Bought piezo actuators vary slightly in length, yet the table they push must always start 0.15 mm from its stop. Please design the piece behind the actuator that makes up the difference; 300 a year.

All sizes are in mm from the actuator's axis. Behind it stands a milled aluminium wall, flat over a width of 10.2 and bounded by R2.5 corners, with a ceiling 6 above the axis and a cover 6.5 below. The actuator's flange, Ø11, ends nominally 1.5 in front of the wall. From it a spigot Ø3.96 projects 1.3, tapped for an M2 screw that comes through the wall. Two glass beads, Ø1.4 and 2.4 apart, lie 3.8 below the axis with live pins 2 long, which enter an opening in the wall; wires are soldered to them from below. The actuator mustn't turn. Thrust is 600 N at worst, and any give counts against the stage.

A flat plate does it, ground to suit each actuator. I choose 430 stainless: stiff, rustproof, easy to grind, and magnetic, so it holds on the grinder's chuck. The outline is cut by laser, the hole drilled and reamed, and the faces ground parallel to about 1.5 mm.

The plate is 10 mm wide, so the wall's round corners guide it onto the flat with 0.1 mm to spare on each side. It is 11.4 mm high and ends 0.1 mm under the ceiling; these near walls also keep it from turning.

A Ø4 hole takes the spigot, which ends 0.2 mm short of the wall when the plate is 1.5 mm thick, so the thrust passes through the plate. At 1.3 mm the spigot would touch the wall, so no plate is ground below 1.35 mm; an actuator too long for that goes back. A notch 4.2 mm wide, open downward, clears both beads by 0.2 mm at the sides. It clocks the actuator and lets the wires out. About 65 mm² of flange still bears, so 600 N gives only 9 MPa.

The part in CadQuery (millimetres):

```python
"""Actuator seat. The face that lies on the frame is z = 0."""

import cadquery as cq

AXIS_Z = 8  # the actuator's axis; this and the other heights (Z) count from the stage's underside
LEAD_IN = 0.3
ROOF_Z = 14  # ceiling over the actuator
SEAT_W = 10
SEAT_T = 1.5
SEAT_R = 0.5
SEAT_PLAY = 0.1
SEAT_Z0, SEAT_Z1 = 2.5, ROOF_Z - SEAT_PLAY
SEAT_NOTCH_W, SEAT_NOTCH_Z = 4.2, 5.1  # clocks the actuator by its feedthroughs
SPIGOT_D = 4


def pocket(x0, x1, y0, y1, radius):
    return (
        cq.Workplane("XY")
        .center((x0 + x1) / 2, (y0 + y1) / 2)
        .rect(x1 - x0, y1 - y0)
        .extrude(SEAT_T)
        .edges("|Z")
        .fillet(radius)
    )


def seat_blank():
    """About the actuator's axis, with a notch below for the feedthroughs."""
    blank = pocket(-SEAT_W / 2, SEAT_W / 2, SEAT_Z0 - AXIS_Z, SEAT_Z1 - AXIS_Z, SEAT_R)
    notch = pocket(-SEAT_NOTCH_W / 2, SEAT_NOTCH_W / 2, -AXIS_Z, SEAT_NOTCH_Z - AXIS_Z, SEAT_R)
    return blank.cut(notch)


seat = (
    seat_blank()
    .faces(">Z")
    .workplane(origin=(0, 0, SEAT_T))
    .cskHole(SPIGOT_D, SPIGOT_D + 2 * LEAD_IN, 90)
)

result = seat
```
